- Links a hand-moved rack, a snap spring and a contact slide; it swings 90° on a 6 mm spindle and ends hard against a plastic wall.
- Datum: spindle axis and the bearing face below; a steel plate lies 10.3 above.
- Drive pin, 6 mm, at radius 10, 15°, standing up into the rack. It starts at height 1.2 with a tapered lead 1 long, which doesn't touch the hole, and the rack bears on it at heights 12.3 to 17.2. Up to 1.33 kN when the contacts are welded.
- Cam pin, 6 mm, at radius 22, 47°, pointing down.
- Snap spring: its steel seat, 1.5 thick with a half-round notch of 4.06, rocks on a pivot at radius 17, −36°. It pushes with 290 N at rest and 425 N at dead centre.
- The spring's guide, 1.5 thick, passes beside that pivot at heights 1.6 to 3.1 and must stay free.
- Greased for life.
- 20,000 a year.

All the features stand along one axis, so the piece can be pressed from powder and sintered, with only the pin holes drilled and reamed. That saves milling at 20,000 a year.

An arm 10 thick joins spindle and pins, with eyes of 12 round the 6 mm holes. The 3 mm left on each side gives 60 mm², so 1.33 kN makes 22 MPa on average. But the rack pushes 8.7 above the middle of the 7.8 mm that hold the drive pin above its lead, and tilts it: 1330 / (6 × 7.8) × (1 + 6 × 8.7 / 7.8) = 219 MPa at the hole's upper edge, and as much in the 3 mm walls there. So the powder must be a copper-carbon steel that yields at about 340 MPa, not plain iron. The pins are pressed into holes of 5.99.

The crank ends in a round knuckle of 4 mm, on which the spring's seat rocks. Its arm tapers toward the knuckle, and the spring's side force of about 230 N bends it to some 55 MPa. The arm is only 6.7 thick, set toward the upper face, so the spring's guide can pass beneath it beside the knuckle.

CAD program (FreeCAD, mm):

```python
"""Rocker. An arm for the pins, and a crank that ends in a knuckle."""

import FreeCAD as App
import Part
from FreeCAD import Vector
from math import cos, radians, sin

PIN_HOLE = 5.99
EYE = 12
SPINDLE = 6
ROCKER_T = 10
DRIVE_R, DRIVE_ANGLE, CAM_R, CAM_ANGLE, CRANK_R, CRANK_ANGLE = 10, 15, 22, 47, 17, -36  # angles with the contacts open
KNUCKLE = 4
CRANK_T = 6.7
CENTRE = [Vector(0, 0, 0)]


def spoke(r, angle):
    return Vector(r * cos(radians(angle)), r * sin(radians(angle)), 0)


def holes(shape, places, d, z0, z1):
    return shape.cut([Part.makeCylinder(d / 2, z1 - z0, Vector(p.x, p.y, z0)) for p in places])


def arm_outline(eyes, r):
    """Outline around equal eyes, given anticlockwise."""
    sides = []
    for a, b in zip(eyes, eyes[1:] + eyes[:1]):
        along = (b - a).normalize()
        out = Vector(along.y, -along.x, 0) * r
        sides.append((a + out, b + out, b, out))
    edges = []
    for (start, end, eye, out), following in zip(sides, sides[1:] + sides[:1]):
        middle = eye + (out + following[3]).normalize() * r
        edges.append(Part.LineSegment(start, end).toShape())
        edges.append(Part.Arc(end, middle, following[0]).toShape())
    return Part.Wire(edges)


ROCKER_PINS = [spoke(DRIVE_R, DRIVE_ANGLE), spoke(CAM_R, CAM_ANGLE)]
drilled = True

arm = Part.Face(arm_outline(CENTRE + ROCKER_PINS, EYE / 2)).extrude(Vector(0, 0, ROCKER_T))
knuckle = Part.makeCylinder(KNUCKLE / 2, ROCKER_T, spoke(CRANK_R, CRANK_ANGLE))

profile = [(0, -4.5), (CRANK_R, -1.2), (CRANK_R, 1.2), (0, 4.5), (0, -4.5)]
crank = Part.Face(Part.makePolygon([Vector(x, y, ROCKER_T) for x, y in profile]))
crank = crank.extrude(Vector(0, 0, -CRANK_T))
crank.rotate(Vector(0, 0, 0), Vector(0, 0, 1), CRANK_ANGLE)

rocker = arm.multiFuse([crank, knuckle]).removeSplitter()
rocker = holes(rocker, CENTRE, SPINDLE + 0.1, 0, ROCKER_T)
if drilled:
    rocker = holes(rocker, ROCKER_PINS, PIN_HOLE, 0, ROCKER_T)

result = rocker
Part.show(result)
```
